A servo motor in the elbow of a welding arm drives a gear wheel that stands well ahead of it. Design the pinion on the motor's shaft. All lengths count from the motor's mounting face.

Motor shaft: Ø19, ending at 40, with a Ø25 shoulder at 6, a 6 mm key from 11 to 37 and an M6 thread in its end. Wheel: module 2, 66 teeth, 20° pressure angle, from 77 to 91, with its axis 100 mm from the motor's.

The pinion goes in with the motor through an Ø89 hole. The housing leaves it a radius of 41 and ends at 95. Another wheel, between 48 and 62, comes within 38 mm of the motor's axis.

Peak torque is 7 N m in both directions, at up to 4,100 rpm, in grease. Slack on the shaft would show at the tool. One per arm, 300 arms a year.

The centre distance settles the teeth: 2 × 100 / 2 − 66 = 34, with a tip diameter of 72 that passes the motor's hole. They run from 76 to 92, 1 mm beyond the wheel on each side.

The shaft ends at 40, so a Ø35 hub carries the teeth forward and stays well clear of the other wheel. Peak tooth force is 7 / 0.034 = 210 N, light for this hub. The pinion is turned and hobbed from 16MnCr5, then case-hardened for wear.

Since the teeth overhang, the fixing must be firm. The 19 mm bore stops at 41, 1 mm past the shaft's end, and widens to 25. A screw and washer go in through the wide part and pull the hub against the motor's shoulder. An M6 set screw opposite the keyway takes up the last play. Each tooth is thinned by 0.12 mm for backlash.

The model, in CadQuery:

```python
"""J4 pinion."""

from math import acos, cos, degrees, pi, radians, sin, tan
import cadquery as cq

LEAD = 0.5


def polar(r, angle):
    return r * cos(radians(angle)), r * sin(radians(angle))


def flank(module, teeth, backlash):
    """Radius and half angle of a 20 degree involute tooth at its root, two places up its flank and its tip."""
    r, pressure = module * teeth / 2, radians(20)
    base, root, tip = r * cos(pressure), r - 1.25 * module, r + module
    first = max(base, root + 0.2 * module)
    half = lambda at: (pi * module / 2 - backlash) / (2 * r) + tan(pressure) - pressure - tan(acos(base / at)) + acos(base / at)
    return [(root, half(first) + 0.08 * module / root)] + [(at, half(at)) for at in (first, (first + tip) / 2, tip)]


PINION_RELIEF = 25
PINION_FLOOR = 41

module, teeth = 2, 34
low, high = 76, 92  # of the teeth
bore = 19
start, hub = 6, 17.5
backlash = 0.06 * module
tip = module * (teeth / 2 + 1)
key_width, key_top = 6, 12
screw_size, screw_z = 6, 22

# of the blank
profile = [
    (bore / 2, start + LEAD), (bore / 2 + LEAD, start),
    (hub - LEAD, start), (hub, start + LEAD),
    (hub, low),
    (tip - LEAD, low), (tip, low + LEAD),
    (tip, high - LEAD), (tip - LEAD, high),
    (PINION_RELIEF / 2 + LEAD, high), (PINION_RELIEF / 2, high - LEAD),
    (PINION_RELIEF / 2, PINION_FLOOR),
    (bore / 2 + LEAD, PINION_FLOOR), (bore / 2, PINION_FLOOR - LEAD),
]
blank = cq.Workplane("XZ").polyline(profile).close().revolve(360, (0, 0), (0, 1))

shape, step = flank(module, teeth, backlash), 360 / teeth
left = [polar(r, degrees(a)) for r, a in shape]
right = [polar(r, step - degrees(a)) for r, a in shape]
gap = (
    cq.Workplane("XY", origin=(0, 0, low))
    .moveTo(*left[1])
    .threePointArc(left[2], left[3])
    .lineTo(*polar(tip + 1, 0))
    .lineTo(*polar(tip + 1, step))
    .lineTo(*right[3])
    .threePointArc(right[2], right[1])
    .lineTo(*right[0])
    .lineTo(*left[0])
    .close()
    .extrude(high - low)
)
gaps = cq.Workplane("XY").polarArray(0, 0, 360, teeth).eachpoint(lambda place: gap.val().moved(place))

keyway = (
    cq.Workplane("XY", origin=(0, 0, start))
    .box(key_top + 0.3, key_width, high - start, centered=(False, True, False))
)

set_screw_thread = (
    cq.Workplane("YZ", origin=(-hub, 0, screw_z))
    .circle(screw_size / 2)
    .extrude(hub - bore / 2 + 1.5)
)

result = blank.cut(gaps).cut(keyway).cut(set_screw_thread)
```
